Where a torch cable enters a robot's elbow from behind, a fixed piece must lead it into a turning tube and house a coil of flat cable round that tube.

Datum: the housing's rear face, x = 0, forward positive. The housing has a 100 mm bore, 43 mm deep, and four M4 threads on a 111 mm circle at 45°. The tube, 42.4 mm outside and 40 inside, starts at x = 0 and turns ±170°. A 95 mm disc turning with it fills x = 38 to 41. Between them 1.05 m of flat cable, 30 by 2 mm, winds up and opens in about five turns. It enters through the side between 105° and 150°, counted from the robot's left over the top, with its plugs already fitted.

The torch cable is up to 36 mm thick. Keep welding dust out of the coil. Loads are only the cables' rubbing. 400 per year.

The coil wants all the diameter it can get, so I make a thin cup: 99.9 mm outside for the bore and 96 mm inside, a wall just under 2 mm. Its floor lies at x = 6, which leaves 32 mm up to the disc for a cable 30 mm wide. The rim reaches x = 41 and runs round the disc with 0.5 mm to spare.

The tube's end turns inside the floor, in a 42.8 mm bore lapped by 6 mm. That 0.2 mm gap is filled with grease against dust. Behind it a lip narrows to 40 mm with a 1.5 mm chamfer, which leads the torch cable past the tube's edge.

A 120 mm flange, 3 mm thick, takes the four screws. The cup is turned from 6061, then a slot 30 mm wide is milled through the wall. It is open at the rim, so the guide slides off over cables that keep their plugs. The flat cable rubs on the slot's edges whenever the coil winds or opens, and square ones would cut its sheath. So they are rounded to 0.5 mm inside and out; that leaves 0.95 mm of the wall's thickness flat between them. The slot stops 0.8 mm above the floor, so that the inner rounding ends on the wall, and the cable still has 31.2 mm there up to the disc.

The model, in build123d:

```python
"""Rear guide, turned about Z. Z runs forward, X to the robot's left and Y up; the housing's rear face, x = 0 in the brief, lies at Z = 23."""

from math import acos, atan2, copysign, cos, hypot, pi, radians, sin, tan
from typing import NamedTuple
from build123d import *

STOCK = 3  # on machined faces of castings
PITCH = {3: 0.5, 4: 0.7, 5: 0.8, 6: 1, 8: 1.25, 10: 1.5, 12: 1.75, 16: 2}
CLEAR = {3: 3.4, 4: 4.5, 5: 5.5, 6: 6.6, 8: 9, 10: 11, 12: 13.5, 16: 18}
SINK = {3: 6.5, 4: 8, 5: 10, 6: 11, 8: 15, 10: 18, 12: 20, 16: 26}


def ring(d, count, first=0):
    """Evenly spaced spots on a circle of diameter d."""
    return [(d / 2 * cos(a), d / 2 * sin(a)) for a in (radians(first + 360 * k / count) for k in range(count))]


def grid(u, v, at=(0, 0)):
    """The four corners of a rectangle u by v."""
    return [(at[0] + a * u / 2, at[1] + b * v / 2) for a, b in ((1, 1), (-1, 1), (-1, -1), (1, -1))]


def facing(way, origin=(0, 0, 0)):
    """The plane through origin that looks along "+X", "-Y" and so on."""
    normal = [(1 if way[0] == "+" else -1) * (way[1] == name) for name in "XYZ"]
    return Plane(origin, x_dir=(0, 1, 0) if way[1] == "X" else (1, 0, 0), z_dir=normal)


def joined(arcs):
    """A closed wire through (start, middle, end) arcs, with straights between them; a sharp corner has no middle."""
    edges = []
    for (start, middle, end), following in zip(arcs, arcs[1:] + arcs[:1]):
        if middle is not None:
            edges.append(Edge.make_three_point_arc(start, middle, end))
        if (following[0] - end).length > 1e-6:
            edges.append(Edge.make_line(end, following[0]))
    return Wire(edges)


def chamfered(corners):
    """Corners with each chamfer, written (u, v, -size), as two plain points."""
    out = []
    for k, corner in enumerate(corners):
        if len(corner) < 3 or corner[2] > 0:
            out.append(corner)
            continue
        for u, v, *_ in (corners[k - 1], corners[(k + 1) % len(corners)]):
            t = -corner[2] / hypot(u - corner[0], v - corner[1])
            out.append((corner[0] + t * (u - corner[0]), corner[1] + t * (v - corner[1])))
    return out


def outline(corners):
    """A closed wire through corners (u, v), (u, v, radius) or (u, v, -chamfer)."""
    corners = chamfered(corners)
    points, arcs = [Vector(*c[:2]) for c in corners], []
    for k, (p, corner) in enumerate(zip(points, corners)):
        if len(corner) < 3:
            arcs.append((p, None, p))
            continue
        a, b = (points[k - 1] - p).normalized(), (points[(k + 1) % len(points)] - p).normalized()
        half, r = acos(a.dot(b)) / 2, corner[2]
        arcs.append((p + a * (r / tan(half)), p + (a + b).normalized() * (r / sin(half) - r), p + b * (r / tan(half))))
    return joined(arcs)


def band(circles, inset=0.0):
    """A closed wire drawn anticlockwise round circles (u, v, radius), like a belt; a negative radius is a hollow."""
    circles = [(Vector(u, v), r - inset) for u, v, r in circles]
    pairs = zip(circles, circles[1:] + circles[:1])
    leaving = [atan2((q - p).Y, (q - p).X) - acos((r - s) / (q - p).length) for (p, r), (q, s) in pairs]
    arcs = []
    for k, (centre, r) in enumerate(circles):
        sweep = copysign(copysign(1, r) * (leaving[k] - leaving[k - 1]) % (2 * pi), r)
        arcs.append(tuple(centre + Vector(cos(a), sin(a)) * r for a in (leaving[k - 1] + sweep * t for t in (0, 0.5, 1))))
    return joined(arcs)


def rounded_box(u, v, r, at=(0, 0)):
    """The circles of a rectangle u by v with corners of radius r."""
    return [(*c, r) for c in grid(u - 2 * r, v - 2 * r, at)]


def spun(section, on=Plane.XY):
    """A half section with corners (r, h) or (r, h, radius), revolved about the plane's normal."""
    upright = Plane(on.origin, x_dir=on.x_dir, z_dir=-on.y_dir)
    return Solid.revolve(upright * Face(outline(section)), 360, Axis(on.origin, on.z_dir))


def turn(section, on=Plane.XY, mode=Mode.ADD):
    add(spun(section, on), mode=mode)


class Holes(NamedTuple):
    """Drilled, reamed or tapped holes. sink: (diameter, depth) of a counterbore; above: how far metal may stand over the face; in_jig: reamed on the drill press."""
    name: str
    face: Plane
    spots: list
    d: float
    depth: float
    kind: str = "drill"
    through: bool = False
    sink: tuple = (0, 0)
    above: float = 0
    fine: float = 0
    in_jig: bool = False

    @property
    def pitch(self):
        return self.fine or PITCH[self.d]

    @property
    def drill_d(self):
        return self.d if self.kind == "drill" else round(20 * (self.d - (self.pitch if self.kind == "tap" else 0.2))) / 20

    @property
    def drill_depth(self):
        return self.depth if self.through or self.kind == "drill" else self.depth + (2 * self.pitch if self.kind == "tap" else 0.5 if self.in_jig else 1)

    def tools(self):
        r, core, top, floor = self.d / 2, self.drill_d / 2, self.above + 0.01, -self.drill_depth
        mouth = [(self.sink[0] / 2, top), (self.sink[0] / 2, -self.sink[1]), (r, -self.sink[1])] if self.sink[0] else [(r, top)]
        point = [(core, -self.depth), (core, floor)] * (floor < -self.depth) + [(0, floor - core * tan(radians(31 if self.in_jig else 20)) * (not self.through))]
        tool = spun([(0, top), *mouth, (r, -self.depth), *point])
        return [self.face.location * Pos(*spot) * tool for spot in self.spots]

    def seats(self, lift=0):
        """Where the screws of these holes bear."""
        return [self.face.location * Pos(*spot, lift - self.sink[1]) for spot in self.spots]

    def threads(self):
        return [{"male": False, "d": self.d, "pitch": self.pitch, "from": list(self.face.from_local_coords((*spot, 0))),
                 "to": list(self.face.from_local_coords((*spot, -self.depth)))} for spot in self.spots]


class Pocket(NamedTuple):
    """A floor or window u by v with corners of radius r; with r = 0, a face that is milled right across."""
    name: str
    face: Plane
    u: float
    v: float
    r: float = 0
    depth: float = 0
    above: float = STOCK

    def tools(self):
        wire = band(rounded_box(self.u, self.v, self.r)) if self.r else outline(grid(self.u, self.v))
        return [Solid.extrude(self.face.offset(-self.depth) * Face(wire), self.face.z_dir * (self.depth + self.above + 1))]


def bolted(name, face, spots, m, depth, sunk=0, above=0):
    """Clearance holes for screws of size m, counterbored by sunk."""
    return Holes(name, face, spots, CLEAR[m], depth, "drill", True, (SINK[m], sunk) if sunk else (0, 0), above)


def machine(*features):
    add([tool for feature in features for tool in feature.tools()], mode=Mode.SUBTRACT, clean=False)


UP, DOWN, RIGHT, LEFT, FRONT = (facing(way) for way in ("+Z", "-Z", "-Y", "+Y", "+X"))
GUIDE_X, GUIDE_D, GUIDE_BORE, GUIDE_FLANGE, GUIDE_SCREWS = 23, 100, 96, 120, ring(111, 4, 45)  # the torch cable's way into the elbow, and the room of the wrist leads' coil
TUBE_4_END = 64
LINER_D = 42.4
LINER_BORE = 40


def in_slot(edge):
    """Whether the slot leaves this edge along a face of the wall."""
    p = edge @ 0.5
    return abs(p.X - GUIDE_SLOT.face.origin.X) < GUIDE_SLOT.u / 2 + 0.1 and p.Y > 0 and COIL_FLOOR < p.Z < TUBE_4_END


COIL_FLOOR = GUIDE_X + 6
SLOT_ROUND = 0.5  # on the slot's edges, inside and out, where the flat cable rubs
RIM_BLANK = TUBE_4_END + 2  # the rim is drawn higher, and cut to length and chamfered after the slot's edges are rounded
RIM_CUT = [(GUIDE_BORE / 2 - 1, TUBE_4_END - 1.5), (GUIDE_BORE / 2 + 0.5, TUBE_4_END), (GUIDE_D / 2 - 0.55, TUBE_4_END), (GUIDE_D / 2 + 0.95, TUBE_4_END - 1.5),
           (GUIDE_D / 2 + 0.95, RIM_BLANK + 1), (GUIDE_BORE / 2 - 1, RIM_BLANK + 1)]
REAR_GUIDE = [(LINER_BORE / 2, GUIDE_X - 3, -1.5), (GUIDE_FLANGE / 2, GUIDE_X - 3, -0.5), (GUIDE_FLANGE / 2, GUIDE_X), (GUIDE_D / 2 - 0.05, GUIDE_X), (GUIDE_D / 2 - 0.05, RIM_BLANK),
              (GUIDE_BORE / 2, RIM_BLANK), (GUIDE_BORE / 2, COIL_FLOOR), (LINER_D / 2 + 0.2, COIL_FLOOR, -0.8), (LINER_D / 2 + 0.2, GUIDE_X - 0.5), (LINER_BORE / 2, GUIDE_X - 0.5)]  # it laps the turning liner in a greased gap
GUIDE_SLOT = Pocket("slot for the wrist's leads", facing("+Y", (-28, GUIDE_D / 2, COIL_FLOOR + 26.8)), 30, 52, 4, 33, 0)  # open at the rim, so that the guide slides off the leads
GUIDE_HOLES = bolted("screws", DOWN.offset(3 - GUIDE_X), GUIDE_SCREWS, 4, 3)

with BuildPart() as guide:
    turn(REAR_GUIDE)
    machine(GUIDE_SLOT, GUIDE_HOLES)
    fillet([edge for edge in guide.edges() if in_slot(edge)], SLOT_ROUND)
    turn(RIM_CUT, mode=Mode.SUBTRACT)

result = guide.part
```
